This shaft joins the handwheel of a toy sewing machine to its first gear, and both must turn with it at a fixed angle and stay on. Along its axis from the gear's outer end, the gear's plastic hub fills 0 to 6.4 mm, two steel bracket walls with 4.1 mm holes stand at 6.6 to 8.6 and 22.5 to 24.5 mm, and the wheel's plastic hub offers room from 24.8 to 40 mm; both hubs can be bored to suit the shaft. In a jam a child pushes the grip with 20 N, 67.5 mm from the same datum and 21 mm off the axis; the shaft runs greased, indoors, and 50,000 are made a year.

Bright C45 bar of 4 mm runs in the 4.1 mm holes as it comes, so only the ends need machining.

Both ends are the same: 6.4 mm long, turned to 3.7 mm, knurled, with a flat 1.2 mm from the axis. The knurl holds the plastic hub on, and the flat fixes its angle. Both flats face the same way. The step up to 4 mm stops each hub when it is pressed on, which keeps the gear 0.2 mm clear of the bracket.

The weakest section is the wheel's end at 32.1 mm. The grip's push bends it with 20 × 35.4 = 710 N·mm. With the flat, the section modulus is about 3.7 mm³, so the stress is 190 MPa, well within bright C45. At the outer bearing the full 4 mm sees 880 N·mm, or 140 MPa.

The shaft is 38.5 mm long, with 0.3 mm chamfers that start the hubs.

CAD program (FreeCAD, mm):

```python
"""Wheel shaft."""

import FreeCAD as App
import Part
from FreeCAD import Vector

HUB_L = 6.4
SHAFT_D = 4
KNURL_D = 3.7  # the turned blank: the knurl is not drawn, and its crests rise to 3.95
FLAT = 1.2  # from the axis: the flats key wheel and gear, and so fix their angle
WHEEL_SHAFT_L = 38.5

flat = Part.makeBox(SHAFT_D, SHAFT_D, WHEEL_SHAFT_L, Vector(FLAT, -SHAFT_D / 2, 0))
middle = Part.makeCylinder(SHAFT_D / 2, WHEEL_SHAFT_L - 2 * HUB_L, Vector(0, 0, HUB_L))

blank = Part.makeCylinder(KNURL_D / 2, WHEEL_SHAFT_L)
rims = [e for e in blank.Edges if isinstance(e.Curve, Part.Circle)]

result = blank.makeChamfer(0.3, rims).cut(flat).fuse(middle).removeSplitter()
Part.show(result)
```
